Each steering pivot of a ride-on scooter has a steel stem in two 6004 ball bearings. This part keeps the bearings' inner rings apart.

- The stem is 19.98 mm in diameter. The inner rings are 27 mm across at their faces.
- The housing's two shoulders, which face the outer rings, are 166 mm apart. The first bearing is pressed to its shoulder, the second until it meets this part.
- An M12 nut, tightened to 30 N m, clamps the rings and a steering arm against the stem's shoulder, with about 12.5 kN. None of that may pass through the balls.
- The bearings are sealed, and the pivot runs dry.
- 900 a year.

If this sleeve were shorter than the housing between its shoulders, the nut would squeeze the balls. So it is 166.3 mm long, 0.3 mm over.

The nut shortens it. I take mild steel tube, zinc-plated, 25 mm outside with a 2 mm wall: 12.5 kN on 145 mm² is 86 MPa, and 86 / 210,000 × 166 mm = 0.07 mm. About 0.23 mm is still left over, so the inner rings stay clamped and the second outer ring never meets its shoulder.

Aluminium tube of the same size would weigh 0.07 kg instead of 0.19 kg, but shorten by 86 / 69,000 × 166 mm = 0.2 mm. The second outer ring sits tight, 42 mm in a 41.98 mm seat, while its inner ring moves in. The play in the two bearings takes up less than 0.1 mm of that; then the balls must drag the outer ring along, which takes about 1 kN. Steel's 0.07 mm is about what the play takes up.

Some bearings have less play, so the second bearing is drawn in with the nut's own force: by an M12 threaded rod through both bearings, tightened to 30 N m, between flat 41 mm plates that press on both rings and clear the housing. The sleeve is then as short as the nut will make it, and the plate, not the balls, has brought the outer ring along. That ring takes about 1 kN of the rod's 12.5 kN, so the nut later moves the inner ring only 1 / 12.5 × 0.07 mm, or 0.006 mm, further. The play takes that up.

But when the rod comes out, the sleeve springs back by 0.06 mm, and in bearings without play the balls would drag the outer ring out again. So both bearings must be 6004 of clearance class C3, with at least 0.013 mm of play across the balls. The tight seat takes about 0.01 mm of it. The 0.003 mm left still lets the two inner rings move about 0.1 mm toward each other, from one end of their play to the other, and the nut needs only 0.07 mm. So none of the nut's force passes through the balls.

The 21 mm bore slides over the stem with 1 mm to spare, and the 25 mm outside stays within the inner rings' 27 mm faces, clear of the seals. The sleeve is cut from tube and faced to length, since only its length and the squareness of its ends matter.

The part in CadQuery (millimetres):

```python
"""Bearing spacer."""

import cadquery as cq

BEARING = (20, 42, 12, 27)
HOUSING_L = 190
SPACER_OVER = 0.3  # the spacer is longer than the housing between its shoulders, so that the stem's nut clamps the inner rings and not the balls
SPACER_D = 25
SPACER_WALL = 2  # steel tube: aluminium would shorten three times as much under the nut
SPACER_L = HOUSING_L - 2 * BEARING[2] + SPACER_OVER
outside = SPACER_D
bore = SPACER_D - 2 * SPACER_WALL
length = SPACER_L

result = cq.Workplane("XY").circle(outside / 2).circle(bore / 2).extrude(length)
```
